Contact travel in a telegraph relay is set by two M4 screws, pitch 0.7 mm, threaded through the legs of a brass arch. This piece holds each screw where the operator leaves it.
- It bears on the outside of the leg, a round upright rod 7.94 mm in diameter.
- Between that leg and the end of the screw's thread, near its head, 7.4 mm of thread is free. At least 2.5 mm of it must stay free for adjustment.
- Below one of the screws, a metal foot reaches to 7.5 mm from the screw's axis.
- Fingers alone must tighten and release it, and the relay's constant clicking must not loosen it.
- Two go into each relay: 2,000 a year.

Fingers need a large rim, but the foot allows a radius of only 7.5 mm. I take a 14 mm disc, which clears the foot by 0.5 mm, and knurl it.

A 9 mm hub, 1.5 mm long, bears on the arch. It rests along the rod's crown and holds the knurled disc away from the rod for the fingertips.

Hub and 3 mm disc together are 4.5 mm long. That gives more than six turns of M4 thread and leaves 2.9 mm of the free 7.4 mm for adjustment.

The nut is turned, tapped and knurled from C360 brass bar with the hub outward, so thread and bearing face are cut in one set-up and stay square. The rim's edges have 0.3 mm chamfers.

The model, in FreeCAD:

```python
"""Lock nut."""

import FreeCAD as App
import Part
from FreeCAD import Vector

EDGE = 0.3
STOP_THREAD = 4
NUT_D, NUT_T, NUT_HUB_D, NUT_HUB_L = 14, 3, 9, 1.5

d = NUT_D
thickness = NUT_T
hub_d = NUT_HUB_D
hub_l = NUT_HUB_L
bore = STOP_THREAD

wheel = Part.makeCylinder(d / 2, thickness, Vector(0, 0, hub_l))
rims = [e for e in wheel.Edges if isinstance(e.Curve, Part.Circle)]
wheel = wheel.makeChamfer(EDGE, rims)
wheel = wheel.fuse(Part.makeCylinder(hub_d / 2, hub_l))
wheel = wheel.cut(Part.makeCylinder(bore / 2, hub_l + thickness + 2, Vector(0, 0, -1)))

result = wheel.removeSplitter()
Part.show(result)
```
